This fork is the last link of a robot's tool-turning drive: it takes torque from a cardan ring and turns the tool flange. Distances are in mm from the cardan's centre along the tool axis.

- Ring: held by two opposed 14 mm pins with 18 mm heads, put in from outside. Ring, 26 mm thrust washers and shims need flat faces 108 mm apart.
- The joint bends 42° in use. The opposite fork's arms, which reach 72 mm out and end 13 mm past the centre, must then clear this one.
- Main bearing: 80 mm bore, inner ring from 66 to 74. The platform's fixed lip over its seal has an 86.1 mm hole, from 64 to 65.4.
- Tool flange: clamps that ring; 30 mm socket, six countersunk M4 on 66 mm.
- Inner shaft: two 15 x 24 x 5 bearings, at 61 to 66 and 72 to 77, outer rings fixed.
- Load: 15 N m; 12 kN in an emergency stop, up to 36° off the axis.
- Wiped down daily. Yearly need: 40.

Four turned seats share one axis, so I turn a bell from 7075 bar in which all the bearing seats are cut true to each other. Milling then removes its sides and leaves two arms. The fork is anodised.

Each arm is 14 mm thick between the washer's flat and the pin head's seat, and has 6 mm of metal round the pin at its tip. It widens to over 40 mm at the root, where an emergency stop bends it most. An M5 set screw through the tip locks each pin.

The 80 mm journal ends 0.2 mm short of the bearing's face, so the tool flange clamps the ring and not the fork. A 29.96 mm pilot centres the flange. Inside, a 6 mm rib separates the two small bearings and gives each outer ring a shoulder to be pressed against.

The six flange screws are M5, not the brief's M4, because of the emergency stop. A pull of 12 kN at 36° is 9.7 kN along the axis and 7.05 kN across it, 70 mm from the main bearing's middle; that is 494 N m, and it tips the fork over the ring's edge, 41 mm out. The farthest screw then carries about 4.9 kN, but a stainless M4 (A2-70) yields at 4.0 kN. A countersunk M4 of class 10.9 breaks at 7.3 kN, which leaves too little once it is also tightened. So the threads take countersunk M5 x 16 screws of class 10.9, which bear 11.8 kN each. I ask the flange's designer to open its six holes to 5.5 mm, countersunk to 11.2 mm. The screws need a zinc-flake coating, as bare ones would rust under the daily wiping.

CAD program (CadQuery, mm):

```python
"""Output fork."""

from math import acos, atan2, cos, degrees, hypot, radians, sin
import cadquery as cq

LEAD_IN = 0.5
SLIP = 0.04  # off the diameter of a pilot
NIP = 0.01  # interference of a pressed bearing ring, which also gets retaining compound
CLAMP_GAP = 0.2  # under a flange that clamps a bearing ring
OUTPUT_BEARING = (15, 24, 5)  # 71802 AC, angular contact, a matched pair back to back
FLANGE_BEARING = (80, 96, 8)  # CRBS 808 UU, crossed rollers, sealed, with a grease groove in its outer ring
GIMBAL_BEARING = (14, 20, 14)
SPIGOT = 3  # how far the flange's pilot stands out past the main bearing's face
TOOL_PILOT = 30
TOOL_SCREW_CIRCLE = 66
YOKE_OUTER = 72
YOKE_INNER = 53.5
YOKE_TIP = 13
YOKE_BASE = 61
YOKE_KNEE, YOKE_SWEEP, YOKE_NECK, YOKE_ROOT, YOKE_ROOT_CORNER = 45, 55, 66, 20, 22
YOKE_PIN_SEAT, YOKE_FLAT, YOKE_FLAT_END = 68, 54, 19  # each arm has a flat inside, for its thrust washer
THRUST_WASHER, GIMBAL_END_PLAY = (26, 14.2, 1.5), 0.06
GIMBAL_SHIM = (*THRUST_WASHER[:2], 0.3)  # behind each washer, picked from 0.1 to 0.5 to centre the ring and set that play
WASHER_FACE = YOKE_FLAT - GIMBAL_SHIM[2] - THRUST_WASHER[2]
RING_FLAT = WASHER_FACE - GIMBAL_END_PLAY / 2
GIMBAL_PIN = GIMBAL_BEARING[0]
GIMBAL_HEAD = 18
GIMBAL_LOCK = 61
THROAT = 54
JOURNAL_END = YOKE_NECK + FLANGE_BEARING[2]


def polar(radius, angle):
    return radius * cos(radians(angle)), radius * sin(radians(angle))


def circle_of(diameter, count, start=0):
    return [polar(diameter / 2, start + 360 * k / count) for k in range(count)]


def tangent(point, radius, side, centre=(0, 0)):
    """Where a line from point touches the circle, anticlockwise (1) or clockwise (-1) of the point."""
    x, y = point[0] - centre[0], point[1] - centre[1]
    u, v = polar(radius, degrees(atan2(y, x) + side * acos(radius / hypot(x, y))))
    return centre[0] + u, centre[1] + v


def outline(corners):
    """A sketch through the corners (u, v, edge): edge is a fillet's radius or, below zero, a chamfer."""
    points = [c[:2] for c in corners]
    sketch = cq.Sketch().polygon([*points, points[0]])
    for u, v, *edge in corners:
        if edge:
            sketch.vertices(cq.NearestToPointSelector((u, v, 0)))
            sketch.fillet(edge[0]) if edge[0] > 0 else sketch.chamfer(-edge[0])
            sketch.reset()
    return sketch


def turned(section):
    """Revolves corners (radius, z) about Z."""
    return cq.Workplane("XZ").placeSketch(outline(section)).revolve(360, (0, 0, 0), (0, 1, 0))


def raceway(bearing):
    return bearing[0] + 0.32 * (bearing[1] - bearing[0])


TOOL_SCREWS = circle_of(TOOL_SCREW_CIRCLE, 6)
YOKE_RIM = -YOKE_TIP - 1
BELL_INSIDE = [(THROAT / 2, YOKE_BASE), (YOKE_INNER, YOKE_KNEE, 45), (YOKE_INNER, YOKE_RIM)]
BELL_OUTSIDE = [(YOKE_OUTER, YOKE_RIM), (YOKE_OUTER, YOKE_KNEE, YOKE_SWEEP)]
OUTPUT_FORK_FACE, OUTPUT_FORK_END = JOURNAL_END - CLAMP_GAP, JOURNAL_END + SPIGOT
OUTPUT_SEAT = (OUTPUT_BEARING[1] - NIP) / 2
OUTPUT_RIB = OUTPUT_BEARING[1] / 2 - 1.5
OUTPUT_FORK_SECTION = [(OUTPUT_SEAT, YOKE_BASE, -LEAD_IN), *BELL_INSIDE, *BELL_OUTSIDE, (raceway(FLANGE_BEARING) / 2, YOKE_NECK - 2.5), (raceway(FLANGE_BEARING) / 2, YOKE_NECK), (FLANGE_BEARING[0] / 2, YOKE_NECK),
                       (FLANGE_BEARING[0] / 2, OUTPUT_FORK_FACE, -LEAD_IN), ((TOOL_PILOT - SLIP) / 2, OUTPUT_FORK_FACE), ((TOOL_PILOT - SLIP) / 2, OUTPUT_FORK_END, -LEAD_IN), (OUTPUT_SEAT, OUTPUT_FORK_END, -LEAD_IN),
                       (OUTPUT_SEAT, OUTPUT_FORK_END - OUTPUT_BEARING[2]), (OUTPUT_RIB, OUTPUT_FORK_END - OUTPUT_BEARING[2]), (OUTPUT_RIB, YOKE_BASE + OUTPUT_BEARING[2]), (OUTPUT_SEAT, YOKE_BASE + OUTPUT_BEARING[2])]
GIMBAL_LOCKS = circle_of(2 * GIMBAL_LOCK, 2)


def bell_side(window, end):
    return [(YOKE_ROOT, window, YOKE_ROOT_CORNER), (YOKE_OUTER + 1, window), (YOKE_OUTER + 1, end + 1)]


OUTPUT_FORK_SIDE = bell_side(YOKE_BASE + 0.5, OUTPUT_FORK_END)


def yoke_outline(side):
    """What stays of a turned bell: an arm round each pin."""
    right = [tangent(side[0], YOKE_TIP, -1), *side]
    corners = right + [(-u, *rest) for u, *rest in reversed(right)] + [(0, 0)]
    return outline(corners).circle(YOKE_TIP).clean()


def yoke(section, side):
    arms = cq.Workplane("YZ").placeSketch(yoke_outline(side)).extrude(YOKE_OUTER + 1, both=True)
    pin_hole = (
        cq.Workplane("XY")
        .polyline([
            (RING_FLAT, 0),
            (RING_FLAT, GIMBAL_PIN / 2),
            (YOKE_PIN_SEAT - LEAD_IN, GIMBAL_PIN / 2),
            (YOKE_PIN_SEAT, GIMBAL_PIN / 2 + LEAD_IN),
            (YOKE_PIN_SEAT, (GIMBAL_HEAD + 1) / 2),
            (YOKE_OUTER + 1, (GIMBAL_HEAD + 1) / 2),
            (YOKE_OUTER + 1, 0),
        ])
        .close()
        .revolve(360, (0, 0, 0), (1, 0, 0))
    )
    locks = cq.Workplane("XY", origin=(0, 0, -YOKE_TIP)).pushPoints(GIMBAL_LOCKS).circle(5 / 2).extrude(YOKE_TIP)
    return (
        turned(section)
        .intersect(arms)
        .cut(cq.Workplane("XY").box(2 * YOKE_FLAT, YOKE_OUTER, 2 * YOKE_FLAT_END))
        .cut(pin_hole)
        .cut(pin_hole.mirror("YZ"))
        .cut(locks)
    )


# for screws of class 10.9: an emergency stop puts 4.9 kN on one
tool_screws = cq.Workplane("XY", origin=(0, 0, OUTPUT_FORK_FACE)).pushPoints(TOOL_SCREWS).circle(5 / 2).extrude(-20)

result = yoke(OUTPUT_FORK_SECTION, OUTPUT_FORK_SIDE).cut(tool_screws)
```
